- Job: wrap the back of a mud cutter's drum, guide spoil over the top, and let it into a suction box while holding back stones.
- Datum: the drum's axis; angles run from straight ahead, up and over.
- Drum: 200 mm across its teeth, 204 mm long.
- End cheeks: 210 mm apart.
- Outside: a carrying lever (94° to 131°) and a beam seat on a radius of 108.8 mm.
- Below: it ends on a shoe whose upper face is 92.65 mm under the axis.
- Suction box: behind the hood, from 191° down to the shoe.
- Suction: three lines of 33.3 mm bore; no stone over 20 mm may pass.
- Load: 4,300 N pushing back, spread over the inside.
- Abrasive sludge; five a year.

The hood is a strip of 4.76 mm S355, laser cut with its holes and then rolled. An inside radius of 104 mm leaves 4 mm over the teeth, and the outside comes to the 108.8 mm that lever and beam need. It runs from 92° to 238°, where it meets the shoe.

Spread over 210 × 196 mm, 4,300 N is 0.10 MPa, or about 2.3 MPa of hoop stress in the plain strip. Through a row of the grille, where nine holes leave 66 of the 210 mm, it is about 7.3 MPa, still very little for S355. Wear and welding govern the thickness, not strength.

The grille has 27 round holes of 16 mm, in three rows of nine at 202°, 215° and 228°, all inside the suction box. A stone that passes is under half a line's bore. Together the holes have 5,430 mm², twice the three lines' area, so some may clog. They are flush inside, so the passing drum can wipe off stones that lodge there. At least 6 mm of steel stays between holes.

CAD program (CadQuery, mm):

```python
"""Hood. Rolled round the drum, whose axis is Z; X points ahead and Y up. Its holes are flush, and the drum wipes off the stones that can't pass."""

import math
import cadquery as cq

LID_T = 6.35
WALL = 4.76
SOLE = -99
HOOD_R, HOOD_Y, HOOD_LIP = 104, 105, 92
HOOD_OUT = HOOD_R + WALL
HOOD_SPAN = (HOOD_LIP, 180 - math.degrees(math.asin((SOLE + LID_T) / HOOD_OUT)))  # it ends on the shoe
GRILLE_D, GRILLE_HOLES, GRILLE_PITCH, GRILLE_ROWS = 16, 9, 22, (202, 215, 228)  # under half the bore of the pipes


def polar(r, angle):
    return cq.Vector(r * math.cos(math.radians(angle)), r * math.sin(math.radians(angle)), 0)


middle = HOOD_R + WALL / 2
hood = (
    cq.Workplane("XZ")
    .center(middle, 0)
    .rect(WALL, 2 * HOOD_Y)
    .revolve(HOOD_SPAN[1] - HOOD_SPAN[0], (-middle, 0, 0), (-middle, 1, 0))
    .rotate((0, 0, 0), (0, 0, 1), HOOD_SPAN[0])
)

for angle in GRILLE_ROWS:
    row = (
        cq.Workplane(cq.Plane(origin=polar(HOOD_R - WALL, angle), xDir=(0, 0, 1), normal=polar(1, angle)))
        .rarray(GRILLE_PITCH, 1, GRILLE_HOLES, 1)
        .circle(GRILLE_D / 2)
        .extrude(3 * WALL)
    )
    hood = hood.cut(row)

result = hood
```
